Hold a panel plug on the side of an upright air cylinder, its mouth facing down so that a cable can be plugged in from below. Someone may tug that cable with 50 N.

The cylinder offers a flat boss 19 mm wide. On its centreline are two M4 threads, 40 and 51 mm above the centre of an air valve. Seen facing the boss, the valve's elbows and tubes run off to the right and reach 21.5 mm out from the boss. The cable's socket is 20 mm across and must pass them with 10 mm to spare.

The plug has an M16 neck, 8 mm long, with a flat 7 mm from its centre to stop it turning, and a nut 3 mm thick. Its mouth, 10 mm long, must stay clear of the nut. Above the panel the plug needs 26 mm. Build quantity is 200 a year.

One bend in 3 mm sheet does this: a leg on the boss and a shelf for the plug. I use 5052-H32, which bends well at an inside radius of 3 mm, and cut the blank by laser, so the D-shaped hole costs nothing extra.

The hole is 44 mm out from the boss and 26 to the right. The socket's near side is then at 34, which leaves 12.5 mm to the elbows. The hole is 16.3 mm with a flat at 7.15, so the plug cannot turn. Sheet and nut take 6 of the neck's 8 mm, and the whole mouth stays free.

A 50 N tug at 44 mm makes 2.2 Nm. At the lower screw hole the leg is 46 − 4.5 = 41.5 mm wide, so stress averages 2,200 / (41.5 × 3² / 6) = 35 MPa, more near the boss. The shelf's outer corner, on the side away from the plug, is cut off.

The model, in CadQuery:

```python
"""Plug bracket, with Z up.

The origin is on the boss's face and centreline, level with the shelf's underside, 23 above the valve's centre.
The shelf runs out along -X; -Y is to the right as one faces the boss.
boss_top and plug_x count from the cylinder's axis, bracket_zs and bracket_z from its upper end.
"""

import cadquery as cq

clearance = {3: 3.4, 4: 4.5, 5: 5.5, 6: 6.6}
boss_top = 38
bracket_zs = (-67, -78)
bracket_t, bracket_low, bracket_top, bracket_reach = 3, -39, 7, 57
bracket_corner_l, bracket_corner_h = 37, 25
bracket_z, bracket_l = -95, 34
plug_x, plug_y = -82, -26  # a cable socket 20 across passes the rear valve with 12 to spare
plug_d = 16
plug_flat = 7
plug_play = 0.3


def plug_section(play=0):
    """The supply plug's neck, with its flat; with play, the hole for it."""
    return (
        cq.Sketch()
        .circle((plug_d + play) / 2)
        .push([(0, plug_flat + play / 2 + plug_d / 2)])
        .rect(plug_d, plug_d, mode="s")
        .reset()
    )


corner = (
    cq.Workplane("XY")
    .center(-bracket_reach, bracket_top)
    .polyline([(0, 0), (0, -bracket_corner_h), (bracket_corner_l, 0)])
    .close()
    .extrude(bracket_t)
)
plug_hole = (
    cq.Workplane("XY")
    .placeSketch(plug_section(plug_play))
    .extrude(bracket_t)
    .translate((plug_x + boss_top, plug_y, 0))
)

bracket = (
    cq.Workplane("XZ", origin=(0, bracket_top, 0))
    .moveTo(-bracket_reach, 0)
    .lineTo(-2 * bracket_t, 0)
    .radiusArc((0, 2 * bracket_t), -2 * bracket_t)
    .lineTo(0, bracket_l)
    .lineTo(-bracket_t, bracket_l)
    .lineTo(-bracket_t, 2 * bracket_t)
    .radiusArc((-2 * bracket_t, bracket_t), bracket_t)
    .lineTo(-bracket_reach, bracket_t)
    .close()
    .extrude(bracket_top - bracket_low)
    .cut(corner)
    .cut(plug_hole)
    .copyWorkplane(cq.Workplane("YZ"))
    .pushPoints([(0, z - bracket_z) for z in bracket_zs])
    .hole(clearance[4], bracket_t)
)

result = bracket
```
